A laser and a depth sensor sit in a small box on the front of an underwater robot. The box opens downward, and this piece closes it.

- The box's rim is 72 x 38 mm outside and 66 x 32 mm inside, with square corners.
- Its long back side lies flat against a plate, so nothing may stand out there.
- No lead or fitting passes the lid.
- Water pressure is 0.1 MPa in use and 0.15 MPa in a single test, both from outside.
- The box is opened only for repair, with hand tools, and must be closed again afterwards.
- Five are needed each year.

Pressure pushes this lid onto its rim: 0.1 MPa on 72 x 38 mm is 274 N. It needs no screws to stay shut, only a seal. As it is seldom opened, I bed it in soft sealant that a knife can cut, which saves a groove and a wide rim.

It is printed in PA12 and painted. The plate is 3 mm thick and flush with the box. A raised centre, 65.4 x 31.4 mm and 2 mm high, drops into the mouth with 0.3 mm all round. It centres the lid while the sealant sets, and makes the unsupported middle 5 mm thick. The bending stress there is about 2.5 MPa at depth and 4 MPa in the test, small for this nylon.

The sealant's bead is drawn with the lid. It stands 0.8 mm out at the front and both ends, and stops at the back, where the box meets its plate.

The part in OpenSCAD (millimetres):

```openscad
// Sensor lid.

$fn = 96;

BOX_WALL = 3;
SENSOR = [72, 38, 33];
SENSOR_LID_T = 3;
SENSOR_BEAD = 1.6;

// A block centred on the z axis, standing on z = 0.
module block(x, y, z) {
    translate([-x / 2, -y / 2, 0])
        cube([x, y, z]);
}

// The lid's outline grown by the bead on three sides, flush at +y.
module bead_outline() {
    hull() {
        for (x = [-1, 1])
            translate([x * SENSOR[0] / 2, -SENSOR[1] / 2])
                circle(r = SENSOR_BEAD / 2);
        square([SENSOR[0] + SENSOR_BEAD, SENSOR[1]], center = true);
    }
}

union() {
    block(SENSOR[0], SENSOR[1], SENSOR_LID_T);
    block(SENSOR[0] - 2 * BOX_WALL - 0.6, SENSOR[1] - 2 * BOX_WALL - 0.6, SENSOR_LID_T + 2);
    // the bead of sealant along its seam, drawn as part of it
    translate([0, 0, SENSOR_LID_T - SENSOR_BEAD])
        linear_extrude(height = SENSOR_BEAD)
            bead_outline();
}
```
